Inside a dry instrument hull, four M5 threaded rods string a tray together, and this part keeps two of its stations apart. It slips over a rod and fills the 183 mm between a metal plate and a metal sleeve of 8 mm outside diameter. A nut at the rod's end presses the stack together with about 1 kN. All four in a tray must be equally long, or the tray sits crooked. On the plate there is a rim only 12 mm wide to stand on, centred on the rod. Twenty are needed a year.

A plain length of tube does this. It is sawn from 6061 tube of 8 mm outside diameter and 1 mm wall, against a fixed stop, so all four of a set come out alike.

The 6 mm bore slides freely over the M5 rod, and the outside matches the sleeve it meets. The ring has 22 mm² of metal, so 1 kN gives 45 MPa.

Slenderness is the closer limit. With free-turning ends, the tube buckles at π² × 69,000 × 137/183² = 2.8 kN, nearly three times the load, and the rod inside stops it from bowing far. Square ends matter more than finish, so it stays bare.

The model, in CadQuery:

```python
"""Rear spacer."""

import cadquery as cq

CAP_X = -296
PLATE_SEAT_DEPTH = 13
CAP_SPIGOT_L = 21
TRAY_X = CAP_X + CAP_SPIGOT_L - PLATE_SEAT_DEPTH
HEAT_T = 6
DISC_X = (-99, 146, 285)
SPACER_D = 8
SPACER_WALL = 1
DECK_X = TRAY_X + HEAT_T
REAR_SPACER = DISC_X[0] - DECK_X

length = REAR_SPACER

result = (
    cq.Workplane("XY")
    .circle(SPACER_D / 2)
    .circle(SPACER_D / 2 - SPACER_WALL)
    .extrude(length)
)
```
